At the end of its elbow travel, the outer link of a robot needs a lug below its 12 mm aluminium floor to strike a stop on the inner link with 8 kN, sideways. Measured from the elbow axis and the floor's underside, the stop reaches up to 5 mm below the floor and the inner link's top lies 12 mm below; at 150.5° of elbow the stop's front corner sits 60 mm from the axis along the inner link and 28.2 mm aside. The floor may be opened for the lug and has four M5 threads in its top, 64 mm from the axis, at ±13 and ±23 mm; from 72 mm outward, between the bracket legs, its top lies 7 mm lower and it is only 5 mm thick; a drive flange fills the first 50 mm, a pulley begins at 78.5 mm, and bracket legs stand at ±30 mm. 500 a year.

A lug screwed on from below would hang on its screws. This one drops through the floor from above, so the slot's walls back it up and a foot inside carries the screws.

Its width follows from the contact angle: 60 × sin 29.5° − 28.2 × cos 29.5° = 5 mm from the centre line, so 10 mm in all. It widens to 17 mm toward the drive, measured over the rounded corners. The lug ends 10 mm below the floor, 2 mm clear of the inner link.

At the floor's underside, 8 kN with a 7.5 mm lever gives under 140 MPa. The small contact area still calls for a hard steel, so it is milled from 42CrMo4.

The foot is 26 × 56 × 9 mm and fits between drive, pulley and bracket legs. Its outer 5 mm stand free over the thinner floor. If the slot takes the sideways force and leaves all the tipping to the foot, the most loaded M5 screw is pulled with about 1.8 kN.

The part in build123d (millimetres):

```python
"""Stop block. Heights count from the top of the inner link, so the floor's underside is at z = 12; x runs outward from the elbow axis."""

from typing import NamedTuple
from build123d import *

RUNNING_GAP = 2
PITCH = {3: 0.5, 4: 0.7, 5: 0.8, 6: 1, 8: 1.25, 10: 1.5, 32: 1.5}  # ISO metric threads
CLEAR = {3: 3.4, 4: 4.5, 5: 5.5, 6: 6.6, 8: 9, 10: 11}  # ISO 273 medium
STOP_BLOCK, STOP_BLOCK_X = (26, 10), 64  # the lug under the outer link: length, width; its middle
STOP_BLEND, STOP_CORNER = (10, 5, 10), 2.5  # toward the bearing flange: length, flare, radius
STOP_FOOT, STOP_FOOT_SCREWS = (56, 9), (-23, -13, 13, 23)  # the lug passes through the floor and is screwed down inside: width, thickness
LEDGE_TOP = 24  # top of the 12 mm floor, on which the foot stands
UP = (Align.CENTER, Align.CENTER, Align.MIN)
DOWN = (Align.CENTER, Align.CENTER, Align.MAX)


def above(z):
    return Plane.XY.offset(z)


class Holes(NamedTuple):
    """Like holes in one face. spots: their centres on that face; side: the way it looks; depth: of the thread, if tapped."""
    spots: list
    side: tuple
    d: float
    depth: float
    kind: str = "drilled"  # or tapped, reamed, countersunk
    through: bool = True
    head: tuple = (0, 0)  # counterbore or countersink: diameter, depth

    def places(self, lift=0):
        """Where screws stand, so far above the seat of their heads."""
        sunk = 0 if self.kind == "countersunk" else self.head[1]
        return [Plane(spot, z_dir=self.side).location * Pos(0, 0, lift - sunk) for spot in self.spots]


def holes(face, spots, d, depth, kind="drilled", through=True, head=(0, 0)):
    """face: a height with the way it looks (+1 or -1), or a plane."""
    if isinstance(face, Plane):
        return Holes([tuple(face.from_local_coords(s)) for s in spots], tuple(face.z_dir), d, depth, kind, through, head)
    return Holes([(*s, face[0]) for s in spots], (0, 0, face[1]), d, depth, kind, through, head)


def drill(*patterns):
    """Cuts the holes in the piece that is being built."""
    for h in patterns:
        with Locations(*[Plane(spot, z_dir=h.side).location for spot in h.spots]):
            Cylinder(h.d / 2, h.depth, align=DOWN, mode=Mode.SUBTRACT)
            if h.kind == "tapped" and not h.through:
                Cylinder((h.d - PITCH[h.d]) / 2, h.depth + 2 * PITCH[h.d], align=DOWN, mode=Mode.SUBTRACT)
            if h.kind == "countersunk":
                Cone(h.d / 2, h.head[0] / 2, (h.head[0] - h.d) / 2, align=DOWN, mode=Mode.SUBTRACT)
            elif h.head[0]:
                Cylinder(h.head[0] / 2, h.head[1], align=DOWN, mode=Mode.SUBTRACT)


STOP_BLOCK_TOP = LEDGE_TOP + STOP_FOOT[1]
STOP_BLOCK_HOLES = holes((STOP_BLOCK_TOP, 1), [(STOP_BLOCK_X, y) for y in STOP_FOOT_SCREWS], CLEAR[5], STOP_FOOT[1])


def lug_outline(play=0):
    (length, flare, radius), half = STOP_BLEND, STOP_BLOCK[1] / 2 + play
    root, tip = STOP_BLOCK_X - STOP_BLOCK[0] / 2 - play, STOP_BLOCK_X + STOP_BLOCK[0] / 2 + play
    side = [(root, half + flare), (root + length, half), (tip, half)]
    with BuildSketch() as outline:
        Polygon(*[(x, -y) for x, y in side], *side[::-1], align=None)
        fillet(outline.vertices().group_by(Axis.X)[1], radius)
        for end in (0, -1):
            fillet(outline.vertices().group_by(Axis.X)[end], STOP_CORNER + play)
    return outline.sketch


with BuildPart() as block:
    with Locations((STOP_BLOCK_X, 0, LEDGE_TOP)):
        Box(STOP_BLOCK[0], *STOP_FOOT, align=UP)
    extrude(above(RUNNING_GAP) * lug_outline(), LEDGE_TOP - RUNNING_GAP)
    drill(STOP_BLOCK_HOLES)

result = block.part
```
